- A screwdriver with a 3.5 x 0.6 mm blade pushes this piece down to open a spring clamp. It must insulate the blade from the live spring.
- Datum, mm: x from the block's middle, y from its open side, z up from the foot.
- Channel: x −15.75 to −12.55, y 0.4 to 4.6, open at the top (z 35.3).
- Stop: a shelf at z 31.2, from x −14.4 inward and y 1.4 back. Travel 2.3, about 30 N; a careless push reaches 100 N.
- Retention: a rib at the front of the channel, y 0.4 to 1.1, reaches x −15.1; its underside is at z 27.5, and its top slopes from z 28.1 at that edge up to z 29.3 at the channel's outer wall.
- Spring: y 1.25 to 4.55. The leg to be pushed lies at z 26.5 under x −15.5. Its bow, outer radius 2.0 round x −12.65, z 26.95, must be cleared, and kept from walking out towards y = 0.
- Indoors, flame class V0; 2,000,000 a year.

The leg to be pushed lies beside the bow, so the push has to run down the outer edge of the channel. A 2.8 x 3.85 mm head carries a 1.1 mm stem, which thins to a 0.8 mm nose and passes the bow by 0.1 mm. Glass-filled PA6 keeps that nose stiff: 30 N on 0.8 x 3.2 mm is 12 MPa on average, above the tapered tip.

The head's underside sits at z 33.5 and meets the shelf after 2.3 mm. Whatever the spring doesn't take of a 100 N push then goes into the housing, at 20 MPa or less on 4.95 mm².

A 0.65 mm cheek hangs in front of the spring and keeps it in. Its barb hooks 0.45 mm under the rib. To snap in, the piece tilts in its 0.2 mm play and the stem bends slightly.

It is injection moulded, with the profile drawn across the block so that the barb needs no slide. The cross slot in the head, 0.9 mm deep, is cored from above.

The model, in OpenSCAD:

```openscad
// Left button. The sizes below are in the brief's datum; the finished solid is moved, so that its origin is at x -14.15, y 1.2, z 33.5 there.

$fn = 96;

DRAFT = 0.5;
BUTTON_X = -14.15;
BUTTON_TOP = 35.7;
HEAD_L = 2.8;
BUTTON_FRONT = 0.55;
BUTTON_W = 3.85;
BUTTON_OUT = BUTTON_X - HEAD_L / 2;
BUTTON_IN = BUTTON_X + HEAD_L / 2;
BUTTON_Y = BUTTON_FRONT + BUTTON_W / 2;
CROSS_W = 1.0;
CROSS_DEEP = 0.9;
CHEEK_X = -13.55;
CHEEK_Z = 26.3;
BARB_Z = 27.5;
CHEEK_T = 0.65;
STROKE = 2.3;
HEAD_Z = 33.5;
STEM_T = 1.1;
NOSE_T = 0.8;
NOSE_Z = 26.6;
BARB = 0.45;
SHELF_Z = HEAD_Z - STROKE;
BUTTON_AT = [BUTTON_X, BUTTON_FRONT + CHEEK_T, HEAD_Z];

// Outlines run clockwise; a corner is [x, y] or [x, y, radius].
function oblong(x0, x1, z0, z1) = [[x0, z0], [x0, z1], [x1, z1], [x1, z0]];

// Unit normal of the edge from a to b, pointing into the outline.
function inward(a, b) = let (d = (b - a) / norm(b - a)) [d.y, -d.x];

// The points of an outline, each corner rounded to its radius, with all sides moved in by inset.
function outline(corners, inset = 0) =
    let (n = len(corners), points = [for (c = corners) [c.x, c.y]])
    [for (k = [0 : n - 1])
        let (
            p = points[k],
            n1 = inward(points[(k + n - 1) % n], p),
            n2 = inward(p, points[(k + 1) % n]),
            mitre = (n1 + n2) / (1 + n1 * n2),
            turn = atan2(cross(n1, n2), n1 * n2),
            r = len(corners[k]) > 2 ? -sign(turn) * corners[k][2] : 0,
            steps = ceil($fn * abs(turn) / 360),
            a1 = atan2(n1.y, n1.x)
        )
        each r == 0
            ? [p + inset * mitre]
            : [for (i = [0 : steps])
                let (a = a1 + turn * i / steps)
                p + r * mitre - (r - inset) * [cos(a), sin(a)]]
    ];

// An outline drawn up from z = 0, narrowing as it goes.
module drafted(corners, height, taper) {
    low = outline(corners);
    high = outline(corners, height * tan(taper));
    n = len(low);
    polyhedron(
        points = concat([for (p = low) [p.x, p.y, 0]], [for (p = high) [p.x, p.y, height]]),
        faces = concat(
            [[for (i = [n - 1 : -1 : 0]) i]],
            [[for (i = [0 : n - 1]) n + i]],
            [for (i = [0 : n - 1]) let (j = (i + 1) % n) each [[i, j, n + j], [i, n + j, n + i]]]
        ),
        convexity = 6
    );
}

// An outline in x and z, drawn from one depth to another and narrowing as it goes.
module prism(corners, start, end, taper = DRAFT) {
    translate([0, start, 0])
        mirror([0, end > start ? 1 : 0, 0])
            rotate([90, 0, 0])
                drafted(corners, abs(end - start), taper);
}

// An outline in x and y, drawn from one height down to another.
module column(corners, start, end, taper = 0) {
    translate([0, 0, start])
        mirror([0, 0, 1])
            drafted(corners, start - end, taper);
}

// The seat for a screwdriver: one slot across the block, one along it.
module cross_slot() {
    for (d = [[CROSS_W, BUTTON_W + 2], [HEAD_L + 2, CROSS_W]])
        column(oblong(BUTTON_X - d.x / 2, BUTTON_X + d.x / 2, BUTTON_Y - d.y / 2, BUTTON_Y + d.y / 2),
               BUTTON_TOP + 0.5, BUTTON_TOP - CROSS_DEEP, 3);
}

head = [[BUTTON_OUT, BUTTON_TOP, 0.2], [BUTTON_IN, BUTTON_TOP, 0.2], [BUTTON_IN, HEAD_Z]];
stem = BUTTON_OUT + STEM_T;
nose = BUTTON_OUT + NOSE_T;
neck = BUTTON_OUT + BARB + 0.1;

module button() {
    translate(-BUTTON_AT)
        difference() {
            union() {
                // head, stem and nose, hollowed from the top of the shelf down, to pass the bow and to have room to bend
                prism(concat(head, [
                    [stem, HEAD_Z], [stem, SHELF_Z - 0.2], [nose, SHELF_Z - 1.1, 2], [nose, NOSE_Z + 1.0, 1],
                    [BUTTON_OUT + 0.35, NOSE_Z, 0.2], [BUTTON_OUT, NOSE_Z, 0.15]
                ]), BUTTON_AT.y, BUTTON_FRONT + BUTTON_W);
                // cheek in front of the spring, with the barb; to snap in, the button tilts in its play and the stem bends 0.2 mm
                prism(concat(head, [
                    [stem, HEAD_Z], [stem, 31.5], [CHEEK_X, 29.3], [CHEEK_X, CHEEK_Z, 0.4],
                    [neck - 0.2, CHEEK_Z], [BUTTON_OUT, CHEEK_Z + 0.2], [BUTTON_OUT, BARB_Z],
                    [neck, BARB_Z], [neck, 30.4], [BUTTON_OUT, 31.6]
                ]), BUTTON_AT.y, BUTTON_FRONT);
            }
            cross_slot();
        }
}

button();
```
